Job: the back of the right ear of a plush puppy, the side seen from behind. A separate lining closes the ear's front.

- Datum: the middle of the ear's root, on the head 41.5 mm right of its centre plane and 92.5 mm above the collar.
- The ear leans 41° outward from upright and is turned 24° about its own length.
- The lining meets this panel edge to edge in the ear's middle plane.
- The root is sewn to the domed head, along its curve.
- The pair of ears may span 170 mm at most, and the tips may stand 155 mm above the collar.
- The ear has no filling or wire and should still stand up, pointed.
- A child may lift the toy by it: 90 N.
- 100,000 a year.

With no filling, the ear has to stand by its shape. The panel is plush stretched over a last into a shallow shell: a thin web about 9 mm thick through the whole ear, with thicker rounded rolls along both edges and at the tip. The roll on the crown side is the largest, about 22 mm across, and stiffens the ear like a folded edge.

The root is about 60 mm wide, so 90 N loads the seam with 1.5 N per millimetre. From there the ear narrows to a rounded tip 43 mm out. At the given lean the ear reaches about 76 mm from the head's centre plane, a span of 152 mm, with its tip about 130 mm above the collar.

The panel ends in the middle plane, where the lining is sewn on. Its root is trimmed to the head's own curve, so it closes without a gap.

The model, in CadQuery:

```python
"""Right ear."""

import math
import cadquery as cq

CLOTH = 1.5  # backing with its pile pressed flat
CRANIUM = ((3, 0, 62), (45, 57, 48), 2.4)
CHEEKS = ((7, 0, 40), (41, 61, 33), 2.4)
MUZZLE = ((42, 0, 55), (25, 25, 22), 2.1)
CHIN = ((37, 0, 35), (24, 27, 22), 2.2)
NECK_R = 31.5
EYE_AT, EYE_YAW, EYE_PITCH, EYE_ROLL = (40.5, 26.5, 76.5), 24, 14, 25
NOSE_AT, NOSE_PITCH = (62.5, 0, 66.5), 22
MOUTH_AT, MOUTH_CORNER = (61, 0, 44), (56, 20, 42.5)
EAR_AT, EAR_LEAN, EAR_TURN = (0, 41.5, 92.5), 41, 24  # middle of the ear's root
EAR_WEB = ((-1, 4, -1), (20, 31), 4.5)  # x across toward the crown, y out to the tip, z forward
EAR_FOLD = ((17, -8, 1), (12, 26, 0.5), 11, 10.5)
EAR_HEM = ((-27, -12, 2), (-9, 32, 2), 5, 5.5)
EAR_TIP = ((-4, 36.5, 2), (5, 35.5, 1), 6.5, 7.5)

YZ = cq.Location(cq.Plane.named("YZ"))


def polar(radius, angle):
    return radius * math.cos(math.radians(angle)), radius * math.sin(math.radians(angle))


def turn_y(angle):
    return cq.Location((0, 0, 0), (0, 1, 0), angle)


def turn_z(angle):
    return cq.Location((0, 0, 0), (0, 0, 1), angle)


def eye(side):
    """An eye's seat in the head, with z outward and y toward its lid. side is the sign of the head's y."""
    x, y, z = EYE_AT
    return cq.Location((x, side * y, z)) * turn_z(side * EYE_YAW) * turn_y(-EYE_PITCH) * YZ * turn_z(side * EYE_ROLL)


NOSE = cq.Location(NOSE_AT) * turn_y(-NOSE_PITCH) * YZ
MOUTH = cq.Location(MOUTH_AT) * YZ


def ear(side):
    x, y, z = EAR_AT
    return cq.Location((x, side * y, z)) * YZ * turn_z(-side * EAR_LEAN) * turn_y(side * EAR_TURN)


def lump(at, half, n):
    """n: 2 an ellipsoid, 3 full, 6 nearly a box."""

    def distance(p):
        q = [abs(v - c) / h + 1e-9 for v, c, h in zip(p, at, half)]
        r = sum(v**n for v in q) ** (1 / n)
        return (r - 1) / math.hypot(*((v / r) ** (n - 1) / h for v, h in zip(q, half)))

    return distance


def column(radius, middle, half, n):
    """A lump that is round about z."""
    side = lump((0, 0, middle), (radius, radius, half), n)
    return lambda p: side((math.hypot(p[0], p[1]), 0, p[2]))


def pad(at, half, radius):
    """A flat oval across z, with a round edge."""
    oval = lump(at, (*half, 100), 2)
    return lambda p: math.hypot(max(oval((p[0], p[1], at[2])), 0), p[2] - at[2]) - radius


def roll(a, b, radius_a, radius_b):
    way = [v - u for u, v in zip(a, b)]

    def distance(p):
        t = min(max(sum((v - u) * w for v, u, w in zip(p, a, way)) / sum(w * w for w in way), 0), 1)
        return math.dist(p, [u + t * w for u, w in zip(a, way)]) - radius_a - t * (radius_b - radius_a)

    return distance


def blend(width, *shapes):
    """The shapes joined, with the creases between them rounded over that width."""

    def distance(p):
        a, *others = [shape(p) for shape in shapes]
        for b in others:
            a = min(a, b) - max(width - abs(a - b), 0) ** 3 / (6 * width**2)
        return a

    return distance


def dent(width, shape, *hollows):
    around = blend(width, lambda p: -shape(p), *hollows)
    return lambda p: -around(p)


def placed(where, shape):
    frame = cq.Plane(where)
    (x, y, z), axes = frame.origin.toTuple(), [v.toTuple() for v in (frame.xDir, frame.yDir, frame.zDir)]
    return lambda p: shape([(p[0] - x) * a + (p[1] - y) * b + (p[2] - z) * c for a, b, c in axes])


def both_sides(shape):
    return lambda p: shape((p[0], abs(p[1]), p[2]))


def seat(half_x, half_y):
    """The flat that an eye or the nose pulls into the plush."""
    return lambda p: math.hypot(max(math.hypot(max(abs(p[0]) - half_x + half_y, 0), p[1]) - half_y, 0), min(p[2] - 5, 0)) - 5


def reach(shape, start, way, depth):
    """The point at that depth under the face, on the way out from start."""
    at = lambda s: [u + s * w for u, w in zip(start, way)]

    def height(s):
        p = at(s)
        here = shape(p)
        if not depth or here < -3 * depth - 2:
            return here + depth
        slope = math.hypot(*((shape([v + 0.01 * (i == k) for i, v in enumerate(p)]) - here) / 0.01 for k in range(3)))
        return here / max(slope, 0.7) + depth

    near, far, low, high = 0, 0, 0, height(0)
    while high < 0:
        near, low, far = far, high, far + min(max(-0.8 * high, 0.5), 8)
        high = height(far)
    for _ in range(5):
        low = max(low, near - far)
        s = near + (far - near) * low / (low - high) if low < 0 else near
        here = height(s)
        near, low, far, high = (s, here, far, high) if here < 0 else (near, low, s, here)
    return at(s)


def sections(shape, base, size, depth, spread, count):
    """Rings of points from the plane base to the tip, evenly spaced along each meridian. Rays find them, which start from an oval
    of half sizes spread and fan out in the proportions of size. count: points in a ring, and rings."""
    around, rings = count
    steps = [0.12, 0.45, *range(1, rings - 1), rings - 1.45, rings - 1.12]  # closer at the ends, where a loft would swing

    def point(turn, t):
        out, up = polar(1, 89 * t)
        c, s = polar(out, turn)
        start = base.toWorldCoords((spread[0] * c, spread[1] * s, 0))
        way = (base.xDir * (size[0] * c) + base.yDir * (size[1] * s) + base.zDir * (size[2] * up)).normalized()
        return reach(shape, start.toTuple(), way.toTuple(), depth)

    def meridian(turn):
        rough = [point(turn, k / (rings - 1)) for k in range(rings)]
        run = [0]
        for a, b in zip(rough, rough[1:]):
            run.append(run[-1] + math.dist(a, b))
        ring = [rough[0]]
        for k in steps:
            s = run[-1] * k / (rings - 1)
            i = sum(r <= s for r in run) - 1
            ring.append(point(turn, (i + (s - run[i]) / (run[i + 1] - run[i])) / (rings - 1)))
        return [*ring, rough[-1]]

    *rest, last = [[cq.Vector(*p) for p in ring] for ring in zip(*(meridian(360 * k / around) for k in range(around)))]
    middle = sum(last, cq.Vector()) * (1 / around)
    normal = (last[0] - middle).cross(last[around // 4] - middle).normalized()
    return [*rest, [p - normal * (p - middle).dot(normal) for p in last]]


def hoop(ring):
    return cq.Wire.assembleEdges([cq.Edge.makeSpline(ring, periodic=True, parameters=list(range(len(ring) + 1)))])


def stuffed(form, depth=0.0):
    """The solid of a form, or of what lies that deep under its face."""
    return cq.Solid.makeLoft([hoop(ring) for ring in sections(depth=depth, **form)])


def plush(form):
    """The cloth over a form, open at its base."""
    faces, rims = [], []
    for solid in (stuffed(form), stuffed(form, CLOTH)):
        base = min(solid.Faces(), key=lambda f: form["base"].toLocalCoords(f.Center()).z)
        faces += [f for f in solid.Faces() if not f.isSame(base)]
        rims.append(base.outerWire())
    rim = cq.Face.makeFromWires(rims[0], rims[1:])
    return cq.Solid.makeSolid(cq.Shell.makeShell([*faces, rim])).fix()


def head():
    face = blend(12, lump(*CRANIUM), lump(*CHEEKS), blend(6, lump(*MUZZLE), lump(*CHIN)))
    x, y, z = MOUTH_CORNER
    middle = (MOUTH_AT[0] + 3, MOUTH_AT[1], MOUTH_AT[2])
    mouth = blend(3, placed(MOUTH, seat(9, 1.6)), both_sides(roll(middle, (x + 3, y, z), 3, 3)))
    return dent(3, blend(6, face, column(NECK_R, 12, 20, 6)), both_sides(placed(eye(1), seat(13.5, 13.5))), placed(NOSE, seat(8, 5)), mouth)


def ear_shape(side):
    shape = blend(6, pad(*EAR_WEB), roll(*EAR_FOLD), roll(*EAR_HEM), roll(*EAR_TIP))
    return lambda p: shape((-side * p[0], p[1], p[2]))


def ear_form(side, front):
    base = cq.Plane((0, 8, 0), (1, 0, 0), (0, 0, 1 if front else -1))
    return dict(shape=ear_shape(side), base=base, size=(5, 6, 8), spread=(15, 25), count=(72, 18))


def ear_root(side, front):
    """What is cut off an ear's panel so that its edge follows the head."""
    own, crown, way = ear_shape(side), placed(ear(side).inverse, head()), 1 if front else -1
    line = []
    for x in range(-40, 41, 4):
        z = 0
        for _ in range(4):
            y = reach(crown, (x, -45, z), (0, 1, 0), 0)[1]
            z = (z + (reach(own, (x, y, 0), (0, 0, way), 0)[2] if own((x, y, 0)) < 0 else 0)) / 2
        line.append((x, y))
    return (
        cq.Workplane("XY", origin=(0, 0, -30))
        .moveTo(*line[0])
        .spline(line[1:], includeCurrent=True)
        .lineTo(40, -60)
        .lineTo(-40, -60)
        .close()
        .extrude(60)
    )


side = -1
front = False

result = cq.Workplane(obj=plush(ear_form(side, front))).cut(ear_root(side, front))
```
